A thermal fuse can only protect a waffle iron if it stays pressed on the casting it senses, which runs near 185 °C and may reach 240 °C in a fault. Measured from the centre of an M3 tapped boss, on its face, the casting's surface lies 5.1 mm beyond the face, and the sleeved fuse, 5.5 mm across and 28 mm long, lies on it with its axis 11 mm to one side, against a cast web on the side toward the screw. The part must hold it down and keep it from rolling away from the web, without crushing the sleeve; 200,000 are needed a year.

The fuse stands 5.5 - 5.1 = 0.4 mm higher than the boss, so a flat spring screwed to the boss is bent by that much and needs no formed preload.

I use stainless spring steel 301, which keeps its spring at this heat, 0.3 mm thick and 10 mm wide. From the edge of the screw head to the fuse is about 8.2 mm, so the force is 3 × 190,000 × 0.0225 × 0.4 / 8.2³ = 9 N. The stress at the head's edge is 9.3 × 8.2 / 0.15 = 510 MPa, which hard-rolled 301 stands.

The far end is bent 90 degrees toward the casting, just past the fuse, and shuts it in against the web. This lip reaches 4.7 mm, short of the casting, so that the clip presses on the fuse and not on the metal. A progressive die pierces, cuts and bends it.

The part in CadQuery (millimetres):

```python
"""Fuse clip."""

import cadquery as cq

FUSE_D = 5.5
CLIP_ARM = 11
CLEAR_3 = 3.4
CLIP_T, CLIP_R, CLIP_W, CLIP_TAIL, CLIP_LIP = 0.3, 1.8, 10, 5, 5
CLIP_REACH = CLIP_ARM + FUSE_D / 2

x = CLIP_REACH - CLIP_R

# The strip lies under z = 0 and is bent up at CLIP_REACH
clip = (
    cq.Workplane("XZ")
    .moveTo(-CLIP_TAIL, 0)
    .lineTo(x, 0)
    .tangentArcPoint((CLIP_REACH, CLIP_R), relative=False)
    .lineTo(CLIP_REACH, CLIP_LIP - CLIP_T)
    .lineTo(CLIP_REACH + CLIP_T, CLIP_LIP - CLIP_T)
    .lineTo(CLIP_REACH + CLIP_T, CLIP_R)
    .tangentArcPoint((x, -CLIP_T), relative=False)
    .lineTo(-CLIP_TAIL, -CLIP_T)
    .close()
    .extrude(CLIP_W / 2, both=True)
    .edges("|Z")
    .edges("<X")
    .fillet(1)
    .faces("<Z")
    .workplane(origin=(0, 0, 0))
    .hole(CLEAR_3)
)

result = clip
```
